The front face of an incubator cabinet carries the door, gives its magnetic seal something to close on, and frames the chamber's mouth.

Datum: middle of its lower edge. The side panels' inner faces lie at x ±346.8, the top panel's underside at 1,026.8. The mouth is 544 wide, from a sill edge at 283 to the roof at 961. The seal closes along x ±329 and heights 250 and 1,011, on a track 11 wide.

A 16 kg door hangs on the right flank from two hinges. Their M5 screws sit 21 behind the face, at heights 283, 363, 884 and 964. A door switch needs a 16 hole at (-298, 980), a wire grommet a 35 hole at (250, 111). Below the chamber, a fitter must reach a belt drive with both hands: its belt runs at height 161, from 110 behind the face, and the motor's clamping nuts sit at about 15, some 345 behind it. In use a screwed-on fascia covers the face from height 7 to 210, on two rails welded to it.

Tapping screws 4.2 hold the chamber's lips behind the face at (±285, 306), (±285, 616), (±285, 926) and (0, 974), and the deck under the chamber at (±250, 174). M4 screws go into the base at (±250, 41). Each side panel has tapping screws 35 behind the face at heights 48 and 121, and 28 behind it at 156; the left one has three more, 28 behind, at 376, 676 and 966.

Painted, wiped with ethanol. 600 a year.

A magnet has to hold on this face, which rules out austenitic stainless. I use 1.52 mm DC01 steel, laser-cut, bent and powder coated. The screws' seats are masked and stay bare, because they earth the face in this 230 V cabinet.

The face is one sheet, so the seal runs on a flat track without a joint. Flanges 48 deep fold back along both sides, and one of 25 along the top. They stiffen the face and give the side panels something to screw to. The right flange also takes the hinges: the door's 16 kg, about 350 out, pulls with some 90 N at hinges 601 apart, and clinch nuts give the thin sheet real threads.

The chamber opening is 544 × 680 with 6 mm corners. Its lower edge lies 2 below the sill's. Under it, an opening of 400 × 100 lets two hands and a spanner reach the belt drive. It spans heights 61 to 161, so its top edge is level with the belt: the hands go in beneath and reach up.

CAD program (OpenSCAD, mm):

```openscad
// Front frame. The origin is on the floor, 54 below the middle of the frame's lower edge; y runs back from the face.

$fn = 96;

FRONT = [90, 0, 0];  // turns a hole's axis to the front
SIDE = [0, 90, 0];   // turns a hole's axis to the sides
BOTH = [-1, 1];
HALF = 348;
BOTTOM = 54;
HEIGHT = 1028;
TOP = BOTTOM + HEIGHT;
SKIN = 1.21;
FRAME_T = 1.52;
INSIDE = HALF - SKIN;
FLANGE = 25;
FRAME_FLANGE = 48;
CLEAR = 4.5;  // for tapping screws 4.2
PILOT = 3.2;
CHAMBER = 272;
FLOOR = 325;
ROOF = 1015;
SILL = 12;  // keeps a spill in the chamber
HINGE_Y = -6;
HINGE_Z = [377, 978];
LEAF_T = 2.5;
LEAF_HOLES = [27, 40];
DOOR_SWITCH = [-298, 0, 1034];
FRAME_SCREWS = concat(
    [for (s = BOTH, p = [[28, 210], [35, 175], [35, 102]]) [s * HALF, p[0], p[1]]],
    [for (z = [430, 730, 1020]) [-HALF, 28, z]]
);
FRONT_LOW = [for (x = BOTH) [x * 250, 0, 95]];
DECK_SCREWS = [for (x = BOTH) [x * 250, 0, 228]];
LIP_SCREWS = concat(
    [for (x = BOTH, z = [360, 670, 980]) [x * (CHAMBER + 13), 0, z]],
    [[0, 0, ROOF + 13]]
);
FRAME_HINGE_SCREWS = [for (z = HINGE_Z, s = BOTH)
    [HALF + LEAF_T, HINGE_Y + LEAF_HOLES[0], z + s * LEAF_HOLES[1]]];
FRAME_GROMMET = [250, 0, 165];
BIG_GROMMET_D = 35;

top = TOP - SKIN;
sill = FLOOR + SILL - 2;
eps = 0.01;

function arc(c, r, from, to, n = 24) =
    [for (k = [0 : n]) let (a = from + (to - from) * k / n) c + r * [cos(a), sin(a)]];

// Section of bent sheet: outer corner at the origin, legs a along x and b along y.
// The inside radius is the thickness t.
module folded(a, b, t) {
    c = [2 * t, 2 * t];
    polygon(concat(
        [[0, b]],
        arc(c, 2 * t, 180, 270),
        [[a, 0], [a, t]],
        arc(c, t, 270, 180),
        [[t, b]]
    ));
}

module rounded_rectangle(width, height, r) {
    offset(r = r) square([width - 2 * r, height - 2 * r], center = true);
}

// A round hole at each place.
module holes(places, d, way, reach = 10) {
    for (p = places)
        translate(p) rotate(way) cylinder(d = d, h = 2 * reach, center = true);
}

difference() {
    union() {
        // front with side flanges
        translate([0, 0, BOTTOM])
            linear_extrude(top - 4 - BOTTOM)
                for (side = [0, 1])
                    mirror([side, 0])
                        translate([-INSIDE, 0]) folded(INSIDE + 1, FRAME_FLANGE, FRAME_T);

        // top flange
        translate([4 - INSIDE, 0, 0])
            rotate([90, 0, 90])
                linear_extrude(2 * (INSIDE - 4))
                    translate([0, top]) mirror([0, 1]) folded(FLANGE, top - ROOF, FRAME_T);
    }

    translate([0, FRAME_T + eps, 0])
        rotate([90, 0, 0])
            linear_extrude(FRAME_T + 2 * eps) {
                translate([0, (sill + ROOF) / 2])
                    rounded_rectangle(2 * CHAMBER, ROOF - sill, 6);
                translate([0, 165])
                    rounded_rectangle(400, 100, 8);  // way to the belt
            }

    holes(concat(LIP_SCREWS, DECK_SCREWS, FRONT_LOW), CLEAR, FRONT);
    holes(FRAME_SCREWS, PILOT, SIDE);
    holes(FRAME_HINGE_SCREWS, 6.4, SIDE);  // clinch nuts M5
    holes([DOOR_SWITCH], 16, FRONT);
    holes([FRAME_GROMMET], BIG_GROMMET_D, FRONT);
}
```
